This arm carries the left drive wheel and rear caster of a 600 kg warehouse robot, and swings 3.7° each way.

Datum: axle line at height 100, on the gearmotor's mounting plane. Distances are aft or ahead, then inboard.

- Gearmotor, outboard: eight M8 on a 160 circle, 7° each side of the diagonals. Its 116 square body, corners cut back by 19, passes inboard.
- Pin: 25, 156 aft, height 125, in bushes of 28 outside. Fork gap 49, centred 24 inboard.
- Caster: 278 aft, 37 inboard, top at 98, four M8 on a 50 square.
- Spring: 28 outside, 100 ahead, 71 inboard, foot at 96, round a 12 hexagon post.
- Upper stop: 30 ring on a 12 post, 100 ahead, 35 inboard, face at 113.5.
- Lower stop: 112 ahead, 11 inboard, top at 65.
- Wheel arch: three M5 at radius 88, fore, above, aft.

Loads: 3 kN on the pin; 2.8 kN up and 0.7 kN back at the caster over joints; 110 Nm from the motor. 2,000 yearly.

Motor face, pivot, caster pad and stops lie in different planes, so I join them in one ductile iron sand casting. Iron takes the shocks and damps them, and the shape draws from one parting on the outboard face.

A 16 mm web carries the gearmotor, with a window that leaves up to 2 mm round its body. The pivot hub is 48 mm long, which leaves 0.5 mm each side in the fork.

The caster sits inboard of the web, so its load bends and twists the neck. The neck therefore leaves the web on a 30 mm radius and flares into a 12 mm pad. I estimate 166 MPa in the neck and up to 225 in the pad, against fatigue limits of about 215 and 270. Both need a test.

The nose is 17 mm thick at the outboard face and thins with the draft to 12 mm at its tip. Its seats, milled at height 96, hold the spring and meet the upper stop at 113.5, and 22 mm holes let the posts through as the arm tilts.

CAD program (build123d, mm):

```python
"""Left rocker. The origin lies on the floor at the robot's middle, in line with the axle.

x runs aft and z up; the gearmotor's mounting plane is y = -301. The arm is drawn as the right one and mirrored at the end.
"""

import functools
import math
from collections import namedtuple
from build123d import *

CAST_DRAFT = 1.5
WHEEL_R = 100
ARCH_SCREW_R = 88
ROCKER_Y = 301
ROCKER_T = 16
HUB_L = 48
PIVOT_X, PIVOT_Z = 156, 125  # about midway between wheel and caster: the tyres carry 38% of the laden weight, and the robot's front stays down up to 1.8 m/s2
DRIVE_BOLT_R = 80
DRIVE_MOTOR = 116
PIN_D = 25
REAR_CASTER = (278, 264)
CASTER_H = 98
CASTER_BOLTS = 50
CASTER_SEAT = 12
SPRING_AT = (-100, 230)
SPRING_Z = 96
SPRING_D = 28
BUMP_AT = (-100, 266)
BUMP_D = 30
STOCK = 3
DOWN = (0, 0, -1)
LEFT = (0, -1, 0)
PITCH = {3: 0.5, 4: 0.7, 5: 0.8, 6: 1, 8: 1.25, 10: 1.5, 12: 1, 19: 1, 22: 1}


def polar(r, angle, about=(0, 0)):
    return about[0] + r * math.cos(math.radians(angle)), about[1] + r * math.sin(math.radians(angle))


def grid_of(dx, dy, about=(0, 0)):
    return sorted({(about[0] + i * dx / 2, about[1] + j * dy / 2) for i in (-1, 1) for j in (-1, 1)})


def turned(points, angle, about=(0, 0)):
    return [polar(math.hypot(x, y), math.degrees(math.atan2(y, x)) + angle, about) for x, y in points]


def at_z(points, z):
    return [(x, y, z) for x, y in points]


def rise(run, angle):
    return run * math.tan(math.radians(angle))


def side_plane(y):
    """Sketch plane with x across and z up; it extrudes toward -y."""
    return Plane.XZ.offset(-y)


def block(x, y, z):
    return Solid.make_box(abs(x[1] - x[0]), abs(y[1] - y[0]), abs(z[1] - z[0]), Plane((min(x), min(y), min(z))))


def polygon(points, plane=Plane.XY):
    twice_area = sum(a[0] * b[1] - a[1] * b[0] for a, b in zip(points, [*points[1:], points[0]]))
    return Face(Wire.make_polygon([plane.from_local_coords(p) for p in (points if twice_area > 0 else points[::-1])]))


def spun(profile):
    """A solid of revolution about z from (radius, z) corners."""
    return Solid.revolve(polygon(profile, Plane.XZ), 360, Axis.Z)


def boss(d, root, tip, draft=CAST_DRAFT):
    """A drafted round boss along z, d across at its tip."""
    return spun([(0, root), (d / 2 + rise(abs(tip - root), draft), root), (d / 2, tip), (0, tip)])


Holes = namedtuple("Holes", "name points along d depth kind blind sink counter", defaults=("drill", False, 0, None))


def drilled_d(holes):
    return round(holes.d - PITCH[holes.d] + 0.01, 1) if holes.kind == "tap" else math.floor(2 * holes.d - 0.5) / 2 if holes.kind == "ream" else holes.d


def drilled_depth(holes):
    return holes.depth + (3 * PITCH[holes.d] if holes.kind == "tap" else 3) * holes.blind


def cut_holes(table):
    tools = []
    for holes in table:
        r, deep = holes.d / 2, drilled_depth(holes)
        if holes.counter:
            profile = [(0, -2), (holes.counter[0] / 2, -2), (holes.counter[0] / 2, holes.counter[1]), (r, holes.counter[1])]
        elif holes.sink:
            profile = [(0, -0.2), (holes.sink / 2 + 0.2, -0.2), (r, holes.sink / 2 - r)]
        else:
            profile = [(0, -0.2), (r, -0.2)]
        profile.append((r, holes.depth))
        if deep > holes.depth:
            r = drilled_d(holes) / 2
            profile += [(r, holes.depth), (r, deep)]
        tool = spun([*profile, (0, deep + (0.6 * r if holes.blind else 0))])
        tools += [tool.moved(Location(Plane(p, z_dir=holes.along))) for p in holes.points]
    add(tools, mode=Mode.SUBTRACT)


ARCH_SCREWS = [polar(ARCH_SCREW_R, angle) for angle in (0, 90, 180)]
DRIVE_POINTS = [polar(DRIVE_BOLT_R, 45 + 90 * k + offset) for k in range(4) for offset in (-7, 7)]
CASTER_TOP = CASTER_H + CASTER_SEAT
ROCKER_REACH, NOSE_REACH, NOSE_X, NOSE_Z = 75, 90, (-124, -78), (82.5, 99.5)
ROCKER_HOLES = [
    Holes("gearmotor screws", [(x, ROCKER_Y, WHEEL_R + z) for x, z in DRIVE_POINTS], LEFT, 9, ROCKER_T),
    Holes("arch screws", [(x, ROCKER_Y, WHEEL_R + z) for x, z in ARCH_SCREWS], LEFT, 5, 10, "tap", True),
    Holes("pivot", [(PIVOT_X, ROCKER_Y, PIVOT_Z)], LEFT, PIN_D + 3, HUB_L, "bore", sink=PIN_D + 4),
    Holes("caster screws", at_z(grid_of(CASTER_BOLTS, CASTER_BOLTS, REAR_CASTER), CASTER_TOP), DOWN, 9, CASTER_SEAT, sink=18),
    Holes("spring post", [(*SPRING_AT, NOSE_Z[1])], DOWN, 22, NOSE_Z[1] - NOSE_Z[0], counter=(SPRING_D + 1, NOSE_Z[1] - SPRING_Z)),
    Holes("stop post", [(*BUMP_AT, NOSE_Z[1])], DOWN, 22, NOSE_Z[1] - NOSE_Z[0], counter=(BUMP_D + 6, NOSE_Z[1] - SPRING_Z)),
]
CASTER_PAD_X = (REAR_CASTER[0] - 35, REAR_CASTER[0] + 40)
NECK_X, NECK_Z, NECK_R, NECK_LAP = 220, 97, 30, 4


def clipped_square(size, clip):
    return polygon([p for k in range(4) for p in turned([(size / 2, size / 2 - clip), (size / 2 - clip, size / 2)], 90 * k)])


def drafted(face, amount):
    """A face drawn out along its normal with casting draft."""
    return Solid.extrude_taper(face, face.normal_at() * amount, CAST_DRAFT)


def softened(points, r, plane):
    face = polygon(points, plane)
    return face.fillet_2d(r, face.vertices())


def neck_plan():
    """The rocker's neck leaves the web on a radius and flares into the caster pad."""
    web, edge, back = ROCKER_Y - ROCKER_T, ROCKER_Y - ROCKER_REACH, ROCKER_Y + STOCK
    rear_in, rear_out = CASTER_PAD_X
    with BuildSketch() as sketch:
        with BuildLine():
            flare = FilletPolyline((PIVOT_X, web), (NECK_X, web), (rear_in + NECK_LAP, edge), radius=NECK_R)
            Polyline(flare @ 1, (rear_out, edge), (rear_out, back), (PIVOT_X, back), flare @ 0)
        make_face()
    return sketch.face()


def rocker_casting():
    parting, (rear_in, rear_out) = side_plane(ROCKER_Y + STOCK), CASTER_PAD_X
    web = [(-78, 27), (78, 27), (78, 69), (PIVOT_X - 20, NECK_Z), (rear_in - 8, NECK_Z), (rear_in - 8, 123), (PIVOT_X, 143), (78, 143), (78, 176), (22, 176), (9, 199), (-9, 199), (-22, 176), (-78, 176), (-78, 108), (-116, 103), (-116, 88), (-78, 70)]
    neck = [(PIVOT_X, NECK_Z), (rear_in + 8, NECK_Z), (rear_in + 4, 113), (rear_in - 4, 121), (PIVOT_X, 121)]
    with BuildPart() as part:
        add(drafted(softened(web, 6, parting), ROCKER_T + STOCK))
        window = side_plane(ROCKER_Y - ROCKER_T - 1) * Pos(0, WHEEL_R) * clipped_square(DRIVE_MOTOR + 4, 20)
        add(drafted(-window, ROCKER_T + STOCK + 2), mode=Mode.SUBTRACT)
        with Locations(parting.location * Pos(PIVOT_X, PIVOT_Z)):
            add(boss(44, 0, HUB_L + 2 * STOCK))
        add(drafted(softened(neck, 4, parting), ROCKER_REACH + STOCK) & Solid.extrude(neck_plan(), (0, 0, PIVOT_Z)))
        for (x0, x1), (z0, z1), reach in (((rear_in, rear_out - 1), (CASTER_H - 4, CASTER_TOP + 4), ROCKER_REACH), (NOSE_X, NOSE_Z, NOSE_REACH)):
            add(drafted(softened([(x0, z0), (x1, z0), (x1, z1), (x0, z1)], 4, parting), reach + STOCK))
    return part.part


@functools.cache
def make_right_rocker():
    with BuildPart() as part:
        add(rocker_casting())
        add(block((-200, 400), (ROCKER_Y, 400), (0, 250)), mode=Mode.SUBTRACT)
        add(block((PIVOT_X - 24, PIVOT_X + 24), (200, ROCKER_Y - HUB_L), (0, 250)), mode=Mode.SUBTRACT)
        add([block(CASTER_PAD_X, (200, 400), z) for z in ((0, CASTER_H), (CASTER_TOP, 250))], mode=Mode.SUBTRACT)
        cut_holes(ROCKER_HOLES)
    return part.part


result = mirror(make_right_rocker(), Plane.XZ)
```
